One shaft links the gear outside a printer's end plate to the belt pulley that moves its disc tray. Positions along the shaft, in mm from the machine's centreline:

- Plain bushes of 6 mm bore at 86.5 to 90.5 and 198.2 to 202.2.
- Belt pulley, pressed on, 91.6 to 104.3.
- Code wheel for a 6 mm shaft, pushed on, 180 to 186.
- Gear, pressed on, 202.4 to 212. It is fitted last, from outside, after the end plate has slid its bush over the shaft's end.
- The bores of pulley and gear can be made to suit.

Peak tray force is 22 N at a 6.37 mm pulley radius. The shaft turns at up to 3 rev/s in both directions, indoors, and must not wander endways. 3,000 a year.

The right bush must pass over the gear's seat before the gear goes on. A knurl on a 6 mm seat would scrape the bush, so I step that seat down to 5 mm and knurl it there.

The shaft is 125.5 mm long, turned from 6 mm stainless 303, which cuts well and needs no plating. Both bearing ends are 5.96 mm, for 0.04 mm running play. The middle stays at bar size and grips the code wheel.

A groove 4 mm in diameter and 0.75 mm wide takes a clip just inside the right bush. The clip stops the shaft one way and the gear's hub the other. All the torque passes this groove: 22 x 6.37 = 140 N mm, and 16 x 140 / (π x 4³) = 11 MPa. That is low for this steel. The pulley's seat is knurled too.

The model, in FreeCAD:

```python
"""Feed shaft, along Z. Its pulley end lies on z = 0, which is 86.5 mm from the machine's centreline."""

import FreeCAD as App
import Part
from FreeCAD import Vector

SHEET = 1.2
SUPPORT_X = 200
SUPPORT_OUT = SUPPORT_X + SHEET
RUN_PLAY = 0.04
FEED_D = 6
FEED_X = (86.5, 212)
FEED_ENDS, FEED_GROOVE = (18, 16), (SUPPORT_OUT - 3.75, 4, 0.75)
GEAR_SEAT_X = SUPPORT_OUT + 1.2
GEAR_SEAT_D = 5


def turned(corners):
    """Revolves a profile of (radius, z) about Z."""
    points = [Vector(a, 0, z) for a, z in corners]
    face = Part.Face(Part.makePolygon(points + points[:1]))
    return face.revolve(Vector(0, 0, 0), Vector(0, 0, 1), 360)


bar, r, length = FEED_D / 2, (FEED_D - RUN_PLAY) / 2, FEED_X[1] - FEED_X[0]
(near, far), groove, (d, width) = FEED_ENDS, FEED_GROOVE[0] - FEED_X[0], FEED_GROOVE[1:]
seat, step = GEAR_SEAT_D / 2, GEAR_SEAT_X - FEED_X[0]
# knurled under pulley and gear; the gear's seat is stepped down, so that the bush passes over its knurl
shaft = turned([(0, 0), (r - 0.4, 0), (r, 0.4), (r, near), (bar, near + 0.1), (bar, length - far - 0.1), (r, length - far), (r, groove), (d / 2, groove), (d / 2, groove + width), (r, groove + width),
                (r, step - 0.2), (r - 0.2, step), (seat, step), (seat, length - 0.4), (seat - 0.4, length), (0, length)])

result = shaft
Part.show(result)
```
